- Job: carry a bench mixer's motor and cover, and hold it down by weight. 3,000 a year.
- Datum: bench z = 0, centre of the outline; y runs to the rear. Motor axis at y = 16.
- Motor: 57 mm across, z = 22 to 77, leads at the front. Its flat bracket lies at z = 77 on three M4 screws, 42 mm from the axis at 90, 210 and 330°, reaching 11.5 mm down.
- Cover: rebate 126.8 x 154.8 mm at z = 33 to 34.5. Its 7 mm bosses end at (±50, -43, 88) and (±50, 43, 97) and take 3.5 x 13 mm screws from below.
- Four rubber feet at (±42, ±54), 8 mm high, 7.2 mm bore through 2.4 mm of clamped rubber, M4 x 10 screws on 1 mm washers.
- Keep clear for a circuit board: |x| under 34, y under -35, above z = 38.
- Loads: 30 N weight, 15 N push, 7 N rotating sideways.
- Spilled liquid must run out; air must enter.

Weight is wanted here, and the motor and cover need seven tall supports, so one zinc die casting does both jobs. The tray's walls are 5 mm.

The floor's underside is at z = 15 and its top at z = 20, which leaves 2 mm under the motor. Corner legs go down to z = 8 for the feet.

Three pillars rise to z = 77 and four towers to the cover's bosses. All are cored from below with 0.9° of draft, so they have no thick core of zinc to shrink. The towers' bores also let the cover's screws in. Each tower has a flared 2 mm rim that guides the boss in.

A wall, 5.5 mm thick at its root and 3.8 mm at its top, runs 240° round the motor and ties the three pillars against the rotating load. Its open side faces forward for the leads. Ribs join it to the towers.

The rim leaves 0.4 mm a side in the cover for casting scatter and paint. Ten 4 mm drains and four 50 x 4 mm slots serve liquid and air. Six drains alone, in the legs and side bays, would not empty the rear legs: in each, the motor's wall and the rib to the tower shut off two pits, up to 7 mm deep, and the larger would hold back about 0.4 ml. So each pit has a drain of its own, at (±39, 38) and (±27, 36).

The part in build123d (millimetres):

```python
"""Base."""

from functools import cache
from math import copysign, cos, radians, sin, tan
from build123d import *

WIDTH, DEPTH, CORNER_R = 130, 158, 15
LIP_Z = 33
LIP_OUT = 1
DRAFT = 1
AXIS_Y = 16  # the motor's axis
BASE_GAP, BASE_TOP, BASE_TAPER, BASE_WALL = 2, 34.5, 5, 5  # wall thickness
LEG_Z, ARCH_Z, ARCH_SPANS = 8, 15, (42, 60)
FOOT_PITCH = (84, 108)
FOOT_SPIGOT = (7, 2)
FOOT_THREAD = (4, 10.5, 3.3, 12)
FEET = [(sx * FOOT_PITCH[0] / 2, sy * FOOT_PITCH[1] / 2) for sy in (-1, 1) for sx in (-1, 1)]
TOWER_PITCH, TOWER_TOPS, TOWER_BORE, TOWER_WALL, CAST_DRAFT = (100, 86), (88, 97), 11.5, 3, 0.9  # for the case screws
TOWERS = [(sx * TOWER_PITCH[0] / 2, sy * TOWER_PITCH[1] / 2, top) for sy, top in zip((-1, 1), TOWER_TOPS) for sx in (-1, 1)]
TOWER_RIM = 2  # guides the shell's boss onto the tower
DRAIN_D, DRAINS = 4, [(sx * x, y) for sx in (-1, 1) for x, y in ((34, -64), (51, AXIS_Y), (34, 64), (39, 38), (27, 36))]  # in the legs, the side bays and the rear legs' pits
PILLAR_R, PILLAR_BORE, PILLAR_WALL, PILLAR_BOSS = 42, 11, 4, 6  # motor mounting
VENTS, VENT_PITCH, VENT_SIZE, VENT_Y = 4, 8, (50, 4), -36  # floor slots for air and spills
WELL_R, WELL_Z, RIB_T, RIB_H = 39, 66, 5.5, 44
MOTOR_Z = 77
LUG_ANGLES = (90, 210, 330)
FLIP = Rot(180, 0, 0)


def slope(angle):
    return tan(radians(angle))


def polar(r, angle):
    return r * cos(radians(angle)), r * sin(radians(angle))


AXIS = Pos(0, AXIS_Y)
PILLARS = [AXIS * Pos(*polar(PILLAR_R, angle)) for angle in LUG_ANGLES]


def post(d, height, draft):
    """A drafted round post, d across at its foot on z = 0."""
    return Solid.make_cone(d / 2, d / 2 - height * slope(draft), height)


def blind_hole(d, depth, drill_d, drill_depth):
    """A tapped hole down from z = 0, with the drill's point under it."""
    point = drill_d / 2 / slope(59)
    outline = [(0, 0), (d / 2, 0), (d / 2, -depth), (drill_d / 2, -depth), (drill_d / 2, -drill_depth), (0, -drill_depth - point)]
    return Solid.revolve(Face(Wire.make_polygon([(r, 0, z) for r, z in outline])), 360, Axis.Z)


@cache
def base_body(inset):
    """The solid form of the tray with its corner legs, inset from the outside."""
    shrink = BASE_GAP + inset
    with BuildPart() as body:
        with BuildSketch(Plane.XY.offset(LIP_Z)) as rim:
            RectangleRounded(WIDTH - 2 * shrink, DEPTH - 2 * shrink, CORNER_R + LIP_OUT - shrink)
        extrude(amount=LEG_Z + inset - LIP_Z, taper=BASE_TAPER)
        extrude(rim.sketch, BASE_TOP - LIP_Z, taper=-DRAFT)
        for plane, span in zip((Plane.XZ, Plane.YZ), ARCH_SPANS):
            with BuildSketch(plane) as arch, Locations((0, inset)):
                Trapezoid(span + inset + 2 * ARCH_Z / slope(55), ARCH_Z, 55, align=(Align.CENTER, Align.MIN))
                fillet(arch.vertices().group_by(Axis.Y)[-1], 5)
            extrude(amount=DEPTH, both=True, mode=Mode.SUBTRACT)
        fillet(body.edges().group_by(Axis.Z)[0], 3)
        crowns = body.edges().filter_by_position(Axis.Z, ARCH_Z + inset - 0.01, ARCH_Z + inset + 0.01)
        fillet([e for e in crowns if min(abs(e.center().X), abs(e.center().Y)) < 1], 2)
    return body.part


root = LEG_Z + BASE_WALL - 1
with BuildPart() as base:
    add(base_body(0))
    add(base_body(BASE_WALL), mode=Mode.SUBTRACT)
    # The well round the motor is open to the front, for its leads
    with BuildSketch(Plane(AXIS * Rot(0, 0, -30) * Rot(90, 0, 0))), Locations((WELL_R, root)):
        Trapezoid(RIB_T, WELL_Z - root, 90 - CAST_DRAFT, align=(Align.CENTER, Align.MIN))
    revolve(axis=Axis((0, AXIS_Y, 0), (0, 0, 1)), revolution_arc=240)
    for x, y, _ in TOWERS:  # ribs from the well to the towers
        across, along = polar(WELL_R, 45) if y > 0 else polar(PILLAR_R, -30)
        run = Vector(copysign(across, x) - x, AXIS_Y + along - y)
        with BuildSketch(Plane((x, y, root), x_dir=(-run.Y, run.X), z_dir=run)):
            Trapezoid(RIB_T, RIB_H, 90 - CAST_DRAFT, align=(Align.CENTER, Align.MIN))
        extrude(amount=run.length)
    for (x, y, _), foot in zip(TOWERS, FEET):  # the feet's bosses, and webs from each tower to its boss and to the wall
        add(Pos(*foot, root) * post(9, FOOT_THREAD[3] - 2, 2))
        for run, width, height in ((Vector(foot) - Vector(x, y), RIB_T, ARCH_Z + BASE_WALL - root), (Vector(copysign(10, x), 0), 15, BASE_TOP - root)):
            with BuildSketch(Plane((x, y, root), x_dir=(-run.Y, run.X), z_dir=run)):
                Trapezoid(width, height, 88, align=(Align.CENTER, Align.MIN))
            extrude(amount=run.length)
    add(base_body(0) + post(2 * DEPTH, MOTOR_Z, 1).moved(Pos(0, 0, ARCH_Z + 1)), mode=Mode.INTERSECT)
    for place in PILLARS:
        with Locations(place * Pos(0, 0, ARCH_Z)):
            add(post(PILLAR_BORE + 2 * PILLAR_WALL, MOTOR_Z - PILLAR_BOSS - ARCH_Z, CAST_DRAFT))
            add(post(PILLAR_BORE, MOTOR_Z - PILLAR_BOSS - ARCH_Z - PILLAR_WALL, CAST_DRAFT), mode=Mode.SUBTRACT)
        with Locations(place * Pos(0, 0, MOTOR_Z - PILLAR_BOSS)):
            add(post(10, PILLAR_BOSS, 2))
            Cylinder(2, 2 * PILLAR_BOSS, mode=Mode.SUBTRACT)  # M4
    for x, y, top in TOWERS:
        with Locations((x, y, LEG_Z)):
            add(post(TOWER_BORE + 2 * TOWER_WALL, top + TOWER_RIM - LEG_Z, CAST_DRAFT))
            add(post(TOWER_BORE, top - LEG_Z - TOWER_WALL, CAST_DRAFT), mode=Mode.SUBTRACT)
        with Locations((x, y, top - TOWER_WALL)):
            add(post(4.5, TOWER_WALL, 2), mode=Mode.SUBTRACT)
        with Locations((x, y, top)):
            add(post(7.8, TOWER_RIM, -25), mode=Mode.SUBTRACT)
    with Locations(*[Pos(*at, LEG_Z - FOOT_SPIGOT[1]) for at in FEET]):
        add(post(*FOOT_SPIGOT, -2))
        add(FLIP * blind_hole(*FOOT_THREAD), mode=Mode.SUBTRACT)
    with Locations(*[(x, y, LEG_Z) for x, y in DRAINS]):
        add(post(DRAIN_D, ARCH_Z + BASE_WALL - LEG_Z, -2), mode=Mode.SUBTRACT)
    with BuildSketch(Plane.XY.offset(ARCH_Z)), Locations((0, VENT_Y)), GridLocations(VENT_PITCH, 0, VENTS, 1):
        SlotOverall(*VENT_SIZE, rotation=90)
    extrude(amount=BASE_WALL, taper=2, mode=Mode.SUBTRACT)

result = base.part
```
